One shaft carries two camera pods, one on each side of an upright column, and tilts them together. Distances are from the column's middle, positive to the left.

- Bearings 20 × 32 × 7 at ±59 to ±66 mm. Circlips outside them must keep the shaft in place.
- Lip seals for 20 mm at ±69 to ±76 mm.
- Pod hubs, 20.03 mm bore, from ±77 to ±100 mm, bonded on, each with an M4 set screw at ±81 mm.
- A gear with a 20.02 mm bore from −46 to −28 mm, driven by a screw with a 4 mm point at −41 mm, on the side opposite the pods' set screws.

The pods' cables, up to 3 mm thick, three of them to one pod, run inside the column, enter the shaft from below and must reach both pods without passing a seal. Each pod weighs about 5.5 kg, centred at 143 mm. The gear gives 18 N m at peak. Outdoors and wet; 60 a year.

The cables decide the shape: they go through the shaft, so it is a tube. A 13 mm bore takes three 3 mm cables easily and leaves 3.5 mm of wall. Ground precision tube in 304 already has the 20 mm size and finish that bearings and seals need, so only the 200 mm length, grooves and openings are machined.

The cables enter through a slot of 44 × 10 mm between the bearings, with its middle at +12 mm, clear of the gear. Its length lets them turn gently to either side. The slot opens the section, and if something holds the left pod fast, all the gear's torque passes it. As an open ring, 18 N m makes at most 107 MPa of shear. 304 yields at about 118 MPa of shear, so the slot holds, but with only a tenth to spare.

The cables rub on the slot's edges as the pods tilt, and sharp edges would cut into their sheaths. So the edges are rounded to 0.5 mm, inside and out.

Circlip grooves of 19 mm diameter lie just outside the bearings and leave 3 mm of wall. A pod's weight bends the shaft there with about 4 N m, or 8 MPa.

The gear's screw point enters a 4.1 mm hole. Each pod's set screw bears on a flat 1 mm deep, so a raised burr can't jam the hub.

CAD program (CadQuery, mm):

```python
"""Tilt shaft. z runs along it to the left from the column's middle; x points up while the pods are level."""

import cadquery as cq

BEARINGS = {"7002": (15, 32, 9), "6005": (25, 47, 12), "6008": (40, 68, 15), "6204": (20, 47, 14), "6205": (25, 52, 15), "6804": (20, 32, 7), "71816": (80, 100, 10), "S08008X": (80, 96, 8)}
CIRCLIPS = {20: (19, 1.2, 1.5, 25), 80: (76.5, 2.5, 2.65, 88)}  # DIN 471: groove, ring, slot, outside; the small slot is 0.2 wider than the standard's
DOG_POINTS = {6: (4, 3), 8: (5.5, 4)}
EDGE = 0.5  # lead-in on turned edges
GEAR_HUB = 10
TILT_GEAR_X = -46
TILT_SHAFT_D = 20
TILT_SHAFT_X = 100
POD_SET_X = 81
SHAFT_BORE, FLAT_R, CABLE_WINDOW = 13, 9, (44, 10, 12)  # set screws' flats; length, width and middle of the window in the tilt shaft
WINDOW_R = 0.5  # rounds the window's edges, where the cables rub
TILT_BEARING_X = 59

TILT_CLIP_X = TILT_BEARING_X + BEARINGS["6804"][2]

axle = (
    cq.Workplane("XY", origin=(0, 0, -TILT_SHAFT_X))
    .circle(TILT_SHAFT_D / 2)
    .circle(SHAFT_BORE / 2)
    .extrude(2 * TILT_SHAFT_X)
    .faces("<Z or >Z")
    .edges()
    .chamfer(EDGE)
)

for s in (-1, 1):
    groove = (
        cq.Workplane("XY", origin=(0, 0, s * TILT_CLIP_X))
        .circle(22 / 2)
        .circle(CIRCLIPS[20][0] / 2)
        .extrude(s * CIRCLIPS[20][1 + 1 - 1] if False else s * CIRCLIPS[20][2])
    )
    flat = cq.Workplane("XY").box(10, 30, 8).translate((-FLAT_R - 5, 0, s * POD_SET_X))
    axle = axle.cut(groove).cut(flat)

dog_hole = (
    cq.Workplane("YZ", origin=(0, 0, TILT_GEAR_X + GEAR_HUB / 2))
    .circle((DOG_POINTS[6][0] + 0.1) / 2)
    .extrude(TILT_SHAFT_D)
)

# the pods' cables enter here
window = (
    cq.Workplane("YZ", origin=(0, 0, CABLE_WINDOW[2]))
    .slot2D(CABLE_WINDOW[0], CABLE_WINDOW[1], 90)
    .extrude(-TILT_SHAFT_D)
)
axle = axle.cut(dog_hole).cut(window)

# the window's edges outside and in the bore, without the short ones through the wall
reach = CABLE_WINDOW[0] / 2 + 1
rims = cq.selectors.BoxSelector(
    (-TILT_SHAFT_D, -CABLE_WINDOW[1], CABLE_WINDOW[2] - reach),
    (-1, CABLE_WINDOW[1], CABLE_WINDOW[2] + reach),
)
axle = axle.edges("not |X").edges(rims).fillet(WINDOW_R)

result = axle
```
